- The inner part of a hydraulic vane motor. It stands still on its shaft while the housing turns round it.
- Datum: the cam ring's axis and lower face. The ring is 55 mm high, with a track from 75 to 85 mm radius, between flat end plates.
- Ten vanes, evenly spaced, 7.92 thick and 21 high, with 1 mm chamfers along both edges of the foot, follow the track.
- Each vane has three springs, 5.4 mm across and 18 apart, sunk 19 into its foot. They must measure 21.5 mm with the vane fully in.
- End-plate ports feed oil under the vanes at 54.5 mm radius, 4 wide.
- Shaft: involute spline, module 1.5, 50 teeth, 20 degrees, tips 77 mm, full teeth from 4 to 31 mm up; above them it widens to 80 at the top. The rotor goes on from below.
- 250 bar, 2,200 N m.
- 150 a year.

Vanes slide and oil seals on nearly every face, so this is 42CrMo4, turned from hollow bar, broached and slotted, then hardened and ground. The rim is 149.4 mm, 0.3 clear of the track. The height of 54.96 leaves 0.02 at each face to hold back leakage.

The slots are 8 mm wide and end in 9 mm round roots. These soften the corner and open onto the ports. With a vane fully in, its foot is at 54 mm radius, so the springs need seats at 51.5. A 5.8 mm drill makes them, and each spring stands on the drill's cone.

The spline fills only the lower 30 mm; above it the bore opens to 81 to pass the widening shaft. That is enough: 58.7 kN at the pitch circle over 50 teeth, in full contact for 26 mm and 2.4 high, is 19 MPa. About 9 mm of steel remains between seat and bore. That is the place to inspect after an endurance run.

CAD program (build123d, mm):

```python
"""Rotor. Each slot ends in a drilled root, with a seat for each spring."""

from math import acos, cos, degrees, pi, radians, sin, tan
from build123d import *

CARBIDE_POINT, HSS_POINT = 140, 118
EDGE = 1
RING_H = 55
CAM_MINOR = 75
VANES = 10
VANE_T = 8
SIDE_PLAY = 0.02  # ring, rotor and vanes are ground to height as a set
ROTOR_GAP, SLOT_ROOT_R, SLOT_ROOT_D = 0.3, 56.5, 9
ROTOR_H = RING_H - 2 * SIDE_PLAY
SPRINGS = 3
SPRING_D = 5.4
SPRING_HOLE = 5.8
SPRING_SPACING = 18
SPRING_SEAT = 51.5
SPLINE_MODULE = 1.5
SPLINE_TEETH = 50
SPLINE_ANGLE = 20
SPLINE_D = SPLINE_MODULE * SPLINE_TEETH
SPLINE_ROOT = SPLINE_D - 2.5 * SPLINE_MODULE
HUB_MINOR = 72.2
HUB_MAJOR = 78
HUB_L, HUB_BORE = 31, 81


def polar(radius, angle, centre=(0, 0)):
    return centre[0] + radius * cos(radians(angle)), centre[1] + radius * sin(radians(angle))


def section(points):
    """Half a section through corners (diameter, z) or (diameter, z, fillet radius), to revolve about Z."""
    with BuildSketch(Plane.XZ) as sketch:
        with BuildLine():
            Polyline(*[(d / 2, z) for d, z, *_ in points], close=True)
        make_face()
        for d, z, radius in [corner for corner in points if len(corner) == 3]:
            fillet(sketch.vertices().sort_by_distance((d / 2, z, 0))[0], radius)
    return sketch.sketch


def inside(d, z0, z1, edge=EDGE):
    """A bore with both mouths chamfered."""
    return [(d + 2 * edge, z0), (d, z0 + edge), (d, z1 - edge), (d + 2 * edge, z1)]


def solid(profile):
    return section([(0, profile[0][1]), *profile, (0, profile[-1][1])])


def hollow(profile, bore):
    return section([*profile, *bore[::-1]])


def drilled(d, depth, point=CARBIDE_POINT):
    """A blind hole with its drill point, down from the current locations."""
    tip = depth + d / 2 / tan(radians(point / 2))
    add(Solid.revolve(solid([(d, 1), (d, -depth), (0.01, -tip)]).face(), 360, Axis.Z), mode=Mode.SUBTRACT)


def radial(radius, angle, z):
    """A place on a round face; its Z points outward and its X along the face, anticlockwise."""
    return Plane(origin=(*polar(radius, angle), z), x_dir=(*polar(1, angle + 90), 0), z_dir=(*polar(1, angle), 0)).location


def spaced(count, start=0):
    return [start + 360 * k / count for k in range(count)]


def spline_flanks(inner, outer, play):
    """Both flanks of each tooth between two diameters, anticlockwise, as three points of their involutes. The first tooth lies on +X."""
    pressure = radians(SPLINE_ANGLE)

    def half_angle(d):
        roll = acos(SPLINE_D * cos(pressure) / d)
        return degrees((pi * SPLINE_MODULE / 2 - play) / SPLINE_D + tan(pressure) - pressure - tan(roll) + roll)

    sizes = (inner, (inner + outer) / 2, outer)
    return [[polar(d / 2, a + side * half_angle(d)) for d in sizes[::-side]] for a in spaced(SPLINE_TEETH) for side in (-1, 1)]


def spline(inner, outer, play=0):
    flanks = spline_flanks(inner, outer, play)
    with BuildSketch() as sketch:
        with BuildLine():
            for flank, following in zip(flanks, flanks[1:] + flanks[:1]):
                ThreePointArc(*flank)
                Line(flank[-1], following[0])
        make_face()
    return sketch.sketch


ROTOR_D = 2 * (CAM_MINOR - ROTOR_GAP)
ROTOR_BORE = [*inside(HUB_MINOR, 0, HUB_L)[:3], (HUB_BORE, HUB_L + 3), *inside(HUB_BORE, 0, ROTOR_H, 0.5)[2:]]
VANE_ANGLES = spaced(VANES)
SPRING_PLACES = [(k - (SPRINGS - 1) / 2) * SPRING_SPACING for k in range(SPRINGS)]
SEAT_DRILL_R = SPRING_SEAT + (SPRING_HOLE - SPRING_D) / 2 / tan(radians(HSS_POINT / 2))  # a spring stands on the drill's cone

with BuildPart() as p:
    revolve(hollow([(ROTOR_D, 0), (ROTOR_D, ROTOR_H)], ROTOR_BORE))
    with BuildSketch():
        with PolarLocations(SLOT_ROOT_R, VANES):
            Rectangle(CAM_MINOR, VANE_T, align=(Align.MIN, Align.CENTER))
            Circle(SLOT_ROOT_D / 2)
        add(spline(SPLINE_ROOT, HUB_MAJOR))
    extrude(amount=ROTOR_H, mode=Mode.SUBTRACT)
    with Locations(*[radial(SLOT_ROOT_R, a, ROTOR_H / 2 + z) for a in VANE_ANGLES for z in SPRING_PLACES]):
        drilled(SPRING_HOLE, SLOT_ROOT_R - SEAT_DRILL_R, HSS_POINT)

result = p.part
```
